This part carries one motor of a four-rotor aircraft. Take the motor axis as origin, with x pointing outward.

**Motor end:** a foot with four M3 threads on a 19 mm circle, at 45 degrees to x, screwed from below. A screw head 5.7 mm across turns at the centre, level with the foot's face.

**Frame end:** two plates clamp it with M3 bolts at (-111, 0) and (-123.3, -4.1), and their edges end 5 mm outside the first. A spacer between the plates will be cut to your thickness. Its notch is centred on the line through both bolts, closes at 19 degrees a side, and comes to a point 13.3 mm past the inner bolt, rounded to 2.6 mm.

**Between:** a 25 x 11 mm landing pad is glued below, centred at x = -41. Three wires in an 8 mm wide sleeve lie on top.

Thrust is up to 27 N. One design must serve all four corners; at two of them the frame end is mirrored, with the inner bolt at (-123.3, 4.1). 1,600 a year.

One design for four corners means a flat part with no top or bottom: two are used as cut and two turned over. That suits routing from phenolic laminate sheet, which needs no tooling.

The landing pad asks for 12 mm of width, so thickness settles the strength. At the clamp edge, 106 mm from the motor, 6 mm gives 27 x 106 / 72 = 40 MPa. A 4 mm sheet would give 89 MPa.

Stiffness is the weak side. With 7 GPa the end rises 7 mm at full thrust. Carbon laminate to the same outline would cut that to about 1 mm.

The motor end widens to 22 mm, leaving about 2 mm outside the 3.2 mm screw holes, and narrows again between them. An 8 mm hole clears the turning screw head. Beyond the motor the arm runs to a rounded point 26 mm out. At the frame end the root bends by 18.5 degrees and tapers into the notch with 0.1 mm of play.

The model, in FreeCAD:

```python
"""Arm."""

import math
import FreeCAD as App
import Part
from FreeCAD import Vector

MOTOR_X, MOTOR_Y = 111, 97  # 295 diagonal
ARM_SWEEP = 34.5
ARM_T = 6
ARM_W = 12
M3_CLEAR = 3.2
ARM_L, ROOT_ANGLE, BOLT_PITCH = 111, 53, 13
ROOT_HALF, ROOT_APEX, ROOT_TIP_R = 4.5, 26, 2.5
ARM_TIP, SHAFT_CLEAR = 28, 8
MOTOR_PCD = 19  # four M3 on a 19 circle


def polar(radius, angle):
    return radius * math.cos(math.radians(angle)), radius * math.sin(math.radians(angle))


def outline(corners):
    """A face from corners (x, y, radius): straight sides joined by tangent arcs."""
    ends = []
    for before, (x, y, r), after in zip(corners[-1:] + corners, corners, corners[1:] + corners):
        at = Vector(x, y, 0)
        a = (Vector(before[0], before[1], 0) - at).normalize()
        b = (Vector(after[0], after[1], 0) - at).normalize()
        half = a.getAngle(b) / 2
        ends.append((at + a * (r / math.tan(half)),
                     at + (a + b).normalize() * (r / math.sin(half) - r),
                     at + b * (r / math.tan(half))))
    edges = []
    for (start, middle, end), following in zip(ends, ends[1:] + ends):
        edges.append(Part.Arc(start, middle, end).toShape())
        edges.append(Part.LineSegment(end, following[0]).toShape())
    return Part.Face(Part.Wire(edges))


def root_point(along, across):
    """A point by the root of the rear left arm: along it from the outer bolt, and across it toward the tail."""
    bolt = Vector(MOTOR_X, MOTOR_Y, 0) - Vector(*polar(ARM_L, ARM_SWEEP), 0)
    at = bolt - Vector(*polar(along, ROOT_ANGLE), 0) + Vector(*polar(across, ROOT_ANGLE + 90), 0)
    return at.x, at.y


def on_arm(along, across):
    """The same point in the arm's own frame: the motor at the origin, x outward."""
    at = Vector(*root_point(along, across), 0) - Vector(MOTOR_X, MOTOR_Y, 0)
    at = App.Rotation(Vector(0, 0, 1), -ARM_SWEEP).multVec(at)
    return at.x, at.y


MOTOR_HOLES = [polar(MOTOR_PCD / 2, 45 + 90 * k) for k in range(4)]

half = ARM_W / 2
bend = half * math.tan(math.radians(ROOT_ANGLE - ARM_SWEEP) / 2)
pad = [(-17, half, 14), (-7.5, 11.6, 4.5), (0, 7.6, 6), (6.5, 11.2, 5), (20, 5.8, 20)]
arm = outline([(-ARM_L - bend, half, 10), *pad, (ARM_TIP, 0, 2.5), *[(x, -y, r) for x, y, r in reversed(pad)], (-ARM_L + bend, -half, 10),
               (*on_arm(BOLT_PITCH, -ROOT_HALF), 8), (*on_arm(ROOT_APEX, 0), ROOT_TIP_R), (*on_arm(BOLT_PITCH, ROOT_HALF), 8)]).extrude(Vector(0, 0, ARM_T))

holes = [Part.makeCylinder(M3_CLEAR / 2, ARM_T + 2, Vector(x, y, -1))
         for x, y in [*MOTOR_HOLES, on_arm(0, 0), on_arm(BOLT_PITCH, 0)]]
holes.append(Part.makeCylinder(SHAFT_CLEAR / 2, ARM_T + 2, Vector(0, 0, -1)))  # room for the shaft screw

result = arm.cut(holes)
Part.show(result)
```
